A soft gripper's finger curls round fruit under air pressure and opens under vacuum. It hangs from a rigid body. Heights are from its socket's ceiling.

- Socket: D-shaped, 20.6 mm wide, flat towards the work, mouth at -8.2. It must clock the finger and keep juice out.
- A steel insert enters through the finger's mouth and holds it: 12.2 mm neck; 15 mm flange with its shoulder at -3.2 and two 13.4 mm flats from 1.2 mm below that; cone to 11 mm at -8.2. The joint must hold air.
- A rigid ring, 1 mm thick with a 16.2 mm D-shaped opening, sits round the neck, 1.2 mm above that shoulder.
- Reach: at least 60 mm below the socket, in a 25 mm gap.
- Tip: 25 mm of travel each way.
- Force: 5 N at mid-length, at 1 bar.
- Air: -0.5 to 1.2 bar; ten million cycles.
- Food contact, wash-down.
- 600 a year.

Silicone of 60 Shore A suits food and stretches enough to be moulded round a core and blown off through a 12 mm mouth. The mould parts down the middle of the ribs.

A smooth back would have to stretch, so I fold it into six ribs with walls of about 1 mm. The valleys between them hold the pressure and get 1.3 to 2 mm, well rounded inside. The gripping wall is 2 to 3 mm at the grooves, where it bends, and 3.4 to 7 mm behind the ribs, against bulging. Seven pads stand 2.2 mm proud of it, and the tip is a solid 4.4 mm blade.

The lip above the insert is 4 mm high, so the ceiling squeezes it by 0.8 mm. The collar is 22 mm wide and is squeezed by up to 0.7 mm a side.

With about 22 mm of depth I would expect 4 N at mid-length at 1 bar, and 5 N only at 1.2 bar. That falls short by 1 N, so the ribs and valleys stand 2 mm further out from the gripping wall. The force grows with about the square of their mean distance from it, so 14 mm in place of 12 gives some 4 x (14 / 12)² = 5.4 N at 1 bar, and the finger is 23.7 mm deep, which fits the 25 mm gap. Force, travel and life need testing.

CAD program (CadQuery, mm):

```python
"""Finger. z = 0 at its tip, and the socket's ceiling is at z = 76.2; the ribs face -y, the pads +y."""

import math
import cadquery as cq

FINGER_LENGTH, FINGER_WIDTH = 77, 20
WAIST = 0.3  # each flank draws in so far at a valley and along the tip
BACK_Y, BACK_CORNER = 9.5, 1.2  # the gripping wall, under the pads
TIP_THICKNESS = 4.4
COLLAR_TOP, COLLAR_FOOT, COLLAR_WIDTH = 70.4, 64, 22
COLLAR_CORNER, COLLAR_EDGE = 1.8, 0.6
RIB_FULLNESS, VALLEY_FULLNESS, COLLAR_FULLNESS, TIP_FULLNESS = (2.65, 2.2), (2.7, 2.05), 2.7, 3.5
# (z, y, radius) of each crest and of the valley under it; their mean distance from the gripping wall, some 14, gives the force
WAVES = [
    (COLLAR_TOP, -COLLAR_WIDTH / 2, 5), (COLLAR_FOOT, -5.9, 1.3),
    (59.5, -12.0, 2.9), (55.0, -5.4, 1.3),
    (50.5, -11.3, 2.9), (46.0, -4.8, 1.3),
    (41.5, -10.4, 2.9), (37.0, -3.9, 1.3),
    (32.4, -9.2, 2.9), (27.8, -2.6, 1.3),
    (23.3, -7.4, 2.7), (19.2, -0.9, 1.0),
    (14.6, -5.4, 2.7), (6.6, BACK_Y - TIP_THICKNESS, 4),
]
WAVE_STEPS, NOSE_STEPS = 7, 16  # outlines from a crest to a valley, and points round the nose
PAD_PITCH, PAD_FIRST_Z, PAD_FACE_Y = 8.5, 8.8, 11.7
PAD_WIDTHS = (16, 16, 16, 17.2, 17.2, 17.2, 17.2)  # from the tip up
PAD_HEIGHT, PAD_DRAFT, PAD_CORNER, PAD_EDGE = 3.4, 8, 0.5, 0.3
PAD_Z = [PAD_FIRST_Z + k * PAD_PITCH for k in range(len(PAD_WIDTHS))]
GROOVE_WIDTH, GROOVE_DEPTH = 6, 1.3
GROOVE_Z = [z + PAD_PITCH / 2 for z in PAD_Z]
STEP_Z, RING_Z, RING_THICKNESS = 73, 74.2, 1
RING_TOP = RING_Z + RING_THICKNESS
RING_INSIDE = (16.2, 4.4)
STEP_OUTLINE = (19.6, 2.5)
BARB_OUTLINE, LIP_OUTLINE = (16.8, 4.7), (15.6, 4.1)  # the ring drops over the lip, and the cone leads it over a barb of 0.3
HEAD_STEPS = [
    [(COLLAR_TOP, STEP_OUTLINE), (STEP_Z, STEP_OUTLINE)],
    [(STEP_Z, (18.4, 4.5)), (RING_Z, (17.2, 4.8))],
    [(RING_Z, RING_INSIDE), (RING_TOP, RING_INSIDE)],
    [(RING_TOP, BARB_OUTLINE), (FINGER_LENGTH, LIP_OUTLINE)],
]
RIBS = [(1, 1, 2.5, 1.3), (1, 1, 2.5, 1.3), (1, 1, 3, 1.3), (1, 1, 4, 1.3), (1, 1.1, 5, 1.3), (1.2, 1.3, 5.5, 1.3)]
VALLEYS = [(2, 1.7, 6, 2.8), (1.7, 1.8, 6, 2.8), (1.6, 1.8, 6, 2.8), (1.4, 1.7, 6.2, 3), (1.3, 1.8, 6.4, 2.5), (1.3, 1.9, 6.6, 1.8)]
VALLEY_REACH = 0.35  # a valley's sizes run out over this share of the ribs' pitch
CHAMBER_END, CHAMBER_STEPS = 1.5, 90  # radius of the floor's edge in the sixth rib, and outlines from there to the throat
MOUTH_D, MOUTH_CHAMFER = 12, 0.3  # stretches by less than half over the mould's core
THROAT_Z, THROAT_FLAT = 69.5, 2  # the chamber ends in the head insert's seat, as wide as the mouth and with a short flat back
INSERT_FOOT, INSERT_SHOULDER = 68, STEP_Z
INSERT_FLANGE_D, INSERT_FLATS, INSERT_FLATS_TOP = 15, 13.4, 71.8  # the shoulder stays round above the flats, and backs the lip all round
INSERT_NOSE_D, INSERT_LEAD = MOUTH_D - 1, 2.6  # the lead-in cone starts inside the mouth
INSERT_CHAMFER = 0.3


def mix(a, b, share):
    return a + (b - a) * share


def ease(value, start, end):
    """Rises smoothly from 0 at start to 1 at end."""
    return (1 - math.cos(math.pi * min(max((value - start) / (end - start), 0), 1))) / 2


def d_outline(z, width, corner):
    """A half round toward -y, square with two rounded corners toward +y."""
    half = width / 2
    return (
        cq.Workplane("XY", origin=(0, 0, z))
        .moveTo(-half, 0)
        .threePointArc((0, -half), (half, 0))
        .lineTo(half, half - corner)
        .tangentArcPoint((-corner, corner))
        .lineTo(corner - half, half)
        .tangentArcPoint((-corner, -corner))
        .close()
        .val()
    )


def bellows_line(waves, steps):
    """Stations down a chain of arcs and their tangents, crest first: z and y at the nose, z at the back, and how far it is into a valley."""
    stations = []
    for k, ((z0, y0, r0), (z1, y1, r1)) in enumerate(zip(waves, waves[1:])):
        way = 1 if k % 2 == 0 else -1
        across, drop = way * (y1 - y0) - r0 - r1, z0 - z1
        straight = math.sqrt(across**2 + drop**2 - (r0 + r1) ** 2)
        turn = math.atan2(across, drop) + math.atan2(r0 + r1, straight)
        for i in range(steps):
            run = i / steps * ((r0 + r1) * turn + straight)
            first = min(run / r0, turn)
            along = min(max(run - r0 * turn, 0), straight)
            left = turn - max(run - r0 * turn - straight, 0) / r1
            z = z0 - r0 * math.sin(first) - along * math.cos(turn) - r1 * (math.sin(turn) - math.sin(left))
            y = y0 + way * (r0 * (1 - math.cos(first)) + along * math.sin(turn) + r1 * (math.cos(left) - math.cos(turn)))
            stations.append((z, y, mix(z0, z1, i / steps), ease(i / steps, *(0, 1)[::way])))
    z, y, _ = waves[-1]
    return stations + [(z, y, z, 1 - len(waves) % 2)]


def nose_point(angle, z_nose, y_nose, z_back, y_back, half, corner, fullness):
    """A point of the finger's oval nose, at an angle from the right flank. It leans from z_nose to z_back, so that the ribs fade into the flanks."""
    across, forward = math.cos(angle), abs(math.sin(angle))
    reach = (abs(across) ** fullness + forward**fullness) ** (-1 / fullness)
    return cq.Vector(half * across * reach, mix(y_back - corner, y_nose, forward * reach), mix(z_back, z_nose, forward**2))


def finger_section(*row):
    """One outline of the finger, from the sizes that nose_point takes: an oval nose and a flat back with round corners."""
    _, y_nose, z_back, y_back, half, corner, _ = row
    step = math.pi / NOSE_STEPS
    points = [nose_point(k * step, *row) for k in range(NOSE_STEPS + 1)]
    tangents = [cq.Vector(0, way * (y_back - corner - y_nose) * step, 0) for way in (-1, 1)]
    front = cq.Edge.makeSpline(points, tangents, parameters=list(range(len(points))), scale=False)
    left, right = cq.Vector(corner - half, y_back, z_back), cq.Vector(half - corner, y_back, z_back)
    return cq.Wire.assembleEdges([
        front,
        cq.Edge.makeTangentArc(points[-1], cq.Vector(0, 1, 0), left),
        cq.Edge.makeLine(left, right),
        cq.Edge.makeTangentArc(right, cq.Vector(1, 0, 0), points[0]),
    ])


def collar_section(z, inset):
    half = COLLAR_WIDTH / 2 - inset
    return finger_section(z, -half, z, half, half, COLLAR_CORNER - inset, COLLAR_FULLNESS)


def fullness_at(z, valley):
    down = ease(z, WAVES[2][0], WAVES[-3][0])
    return mix(mix(*RIB_FULLNESS, down), mix(*VALLEY_FULLNESS, down), valley)


def skin_rows(steps):
    """The sizes of the finger's outlines, from the collar down to the blade."""
    rows = []
    (rib_z, _, _), (tip_z, _, _) = WAVES[-2:]
    for z_nose, y_nose, z, valley in bellows_line(WAVES, steps):
        flare = ease(z, COLLAR_FOOT, COLLAR_TOP)
        groove = max(ease(abs(z - g), GROOVE_WIDTH / 2, 0) for g in GROOVE_Z)
        half = mix(FINGER_WIDTH / 2 - WAIST * valley, COLLAR_WIDTH / 2, flare)
        y_back = mix(BACK_Y - GROOVE_DEPTH * groove, COLLAR_WIDTH / 2, flare)
        corner = mix(BACK_CORNER + WAIST * groove, COLLAR_CORNER, flare)
        fullness = mix(mix(fullness_at(z, valley), TIP_FULLNESS, ease(z, rib_z, tip_z)), COLLAR_FULLNESS, flare**2)
        rows.append((z_nose, y_nose, z, y_back, half, corner, fullness))
    return rows


def skin_sections():
    """The finger's outlines from the collar down to the rounded end of the tip."""
    sections = [finger_section(*row) for row in skin_rows(WAVE_STEPS)]
    tip_z, tip_y, _ = WAVES[-1]
    r, last = TIP_THICKNESS / 2, math.radians(80)
    blade = [(mix(tip_z, r, k / 4), 0) for k in range(1, 4)]
    end = [(r * (1 - math.sin(last * k / 4) / math.sin(last)), r * (1 - math.cos(last * k / 4))) for k in range(5)]
    for z, inset in blade + end:
        sections.append(finger_section(z, tip_y + inset, z, BACK_Y - inset, FINGER_WIDTH / 2 - WAIST - inset, BACK_CORNER * (1 - inset / r), TIP_FULLNESS))
    return sections


def inner_outline(above, row, below, nose_wall, flank_wall, y_back, corner):
    """One outline of the skin, set in square to it by its walls: the points of the nose, and last the middle of the back."""

    def inner(angle, flank):
        along = nose_point(angle, *above) - nose_point(angle, *below)
        across = nose_point(angle + 0.01, *row) - nose_point(angle - 0.01, *row)
        return nose_point(angle, *row) + across.cross(along).normalized() * mix(nose_wall, flank_wall, flank)

    # The nose starts where the chamber's corner ends
    start, step = math.pi / 4, math.pi / 8
    while step > 1e-4:
        start, step = start + math.copysign(step, inner(start, 1).y - y_back + corner), step / 2
    nose = [inner(mix(start, math.pi - start, k / NOSE_STEPS), abs(2 * k / NOSE_STEPS - 1)) for k in range(NOSE_STEPS + 1)]
    return [*nose, cq.Vector(0, y_back, nose_point(0, *row).z)]


def chamber_outlines(steps=3 * WAVE_STEPS):
    """The air chamber from the round throat down into the sixth rib."""
    rows, ribs = skin_rows(steps), []
    for k in range(steps, (len(WAVES) - 2) * steps + 1):
        wave = (k - steps) / (2 * steps)  # whole at a valley, a half at a crest
        valley = ease(abs(wave - round(wave)), VALLEY_REACH, 0)
        sizes = [mix(*pair, valley) for pair in zip(RIBS[int(wave)], VALLEYS[min(round(wave), len(VALLEYS) - 1)])]
        ribs.append(inner_outline(*rows[k - 1 : k + 2], *sizes))
    # The first valley opens into the throat
    r = MOUTH_D / 2
    angles = [math.pi * k / NOSE_STEPS for k in range(NOSE_STEPS + 1)]
    ring = [*(cq.Vector(r * math.cos(a), -r * math.sin(a), 0) for a in angles), cq.Vector(0, r - THROAT_FLAT / 2, 0)]
    throat = []
    for k in range(steps, 0, -1):
        share = ease(mix(COLLAR_FOOT, THROAT_Z, k / steps), COLLAR_FOOT, INSERT_FOOT)
        throat.append([cq.Vector(mix(p.x, q.x, share), mix(p.y, q.y, share), mix(p.z, THROAT_Z, k / steps)) for p, q in zip(ribs[0], ring)])
    # The floor has a round edge
    last, floor = ribs[-1], []
    middle = mix(last[NOSE_STEPS // 2], last[-1], 0.5)
    for k in range(1, steps + 1):
        turn = math.radians(70) * k / steps
        inset, level = CHAMBER_END * (1 - math.cos(turn)), middle.z - CHAMBER_END * math.sin(turn)
        floor.append([cq.Vector(p.x * (1 - inset / last[0].x), mix(p.y, middle.y, inset / (last[-1].y - middle.y)), level + (p.z - middle.z) * (1 - k / steps)) for p in last])
    return throat + ribs + floor


def chamber_section(nose, back):
    """A curve through the points of the nose, closed by two round corners and a flat back."""
    end, lead = nose[0], nose[0] * 1.5 - nose[1] * 2 + nose[2] * 0.5
    way = cq.Vector(lead.x, lead.y, 0).normalized()
    r = (back.y - end.y) / (1 + way.x)
    pull, start = 4 / 3 * r * math.tan(math.acos(-way.x) / 4), cq.Vector(end.x - r * way.y, back.y, back.z)
    right = [start, start + cq.Vector(pull, 0, 0), end + way * pull, end]
    left = [cq.Vector(-p.x, p.y, p.z) for p in reversed(right)]
    tangents = [lead * -1, cq.Vector(-lead.x, lead.y, lead.z)]
    front = cq.Edge.makeSpline(nose, tangents, parameters=list(range(len(nose))), scale=False)
    return cq.Wire.assembleEdges([front, cq.Edge.makeBezier(left), cq.Edge.makeLine(left[-1], start), cq.Edge.makeBezier(right)])


def chamber_sections():
    """The chamber's outlines at even steps, for a smooth loft."""
    outlines, sections = chamber_outlines(), []
    run = [0]
    for a, b in zip(outlines, outlines[1:]):
        run.append(run[-1] + sum((q - p).Length for p, q in zip(a, b)))
    for i in range(CHAMBER_STEPS + 1):
        at = run[-1] * i / CHAMBER_STEPS
        k = min(sum(length <= at for length in run), len(run) - 1)
        *nose, back = (mix(p, q, (at - run[k - 1]) / (run[k] - run[k - 1])) for p, q in zip(outlines[k - 1], outlines[k]))
        sections.append(chamber_section(nose, back))
    return sections


def insert_flange():
    """The head insert's flange: a cone leads it into the finger's mouth, and two flats under the shoulder keep it from turning."""
    r = INSERT_FLANGE_D / 2
    flats = cq.Workplane("XY").rarray(1, INSERT_FLATS + r, 1, 2).rect(INSERT_FLANGE_D, r).extrude(INSERT_FLATS_TOP)
    return (
        cq.Workplane("XZ")
        .polyline([
            (0, INSERT_FOOT),
            (INSERT_NOSE_D / 2, INSERT_FOOT),
            (r, INSERT_FOOT + INSERT_LEAD),
            (r, INSERT_SHOULDER - INSERT_CHAMFER),
            (r - INSERT_CHAMFER, INSERT_SHOULDER),
            (0, INSERT_SHOULDER),
        ])
        .close()
        .revolve(360, (0, 0, 0), (0, 1, 0))
        .cut(flats)
    )


def finger_outside():
    """The whole finger before its chamber is taken out."""
    # Collar, bellows and tip
    finger = cq.Workplane(obj=cq.Solid.makeLoft(skin_sections()))
    # Stepped head, with the ring's groove
    finger = finger.union(cq.Solid.makeLoft([collar_section(COLLAR_TOP, 0.1), collar_section(COLLAR_TOP + COLLAR_EDGE, COLLAR_EDGE)], True))
    for step in HEAD_STEPS:
        finger = finger.union(cq.Solid.makeLoft([d_outline(z, *outline) for z, outline in step], True))
    # Gripping pads
    pads = cq.Workplane("XY")
    for z, width in zip(PAD_Z, PAD_WIDTHS):
        pads = pads.union(
            cq.Workplane("XZ", origin=(0, PAD_FACE_Y, z))
            .placeSketch(cq.Sketch().rect(width, PAD_HEIGHT).vertices().fillet(PAD_CORNER))
            .extrude(PAD_FACE_Y - BACK_Y + GROOVE_DEPTH, taper=-PAD_DRAFT)
            .faces(">Y")
            .edges()
            .fillet(PAD_EDGE)
        )
    return finger.union(pads)


def finger_inside():
    """The air chamber, the head insert's seat and the mouth."""
    r = MOUTH_D / 2
    mouth = (
        cq.Workplane("XZ")
        .polyline([
            (0, INSERT_SHOULDER),
            (r, INSERT_SHOULDER),
            (r, FINGER_LENGTH - 2 * MOUTH_CHAMFER),
            (r + MOUTH_CHAMFER, FINGER_LENGTH),
            (0, FINGER_LENGTH),
        ])
        .close()
        .revolve(360, (0, 0, 0), (0, 1, 0))
    )
    return cq.Workplane(obj=cq.Solid.makeLoft(chamber_sections())).union(insert_flange()).union(mouth)


result = finger_outside().cut(finger_inside())
```
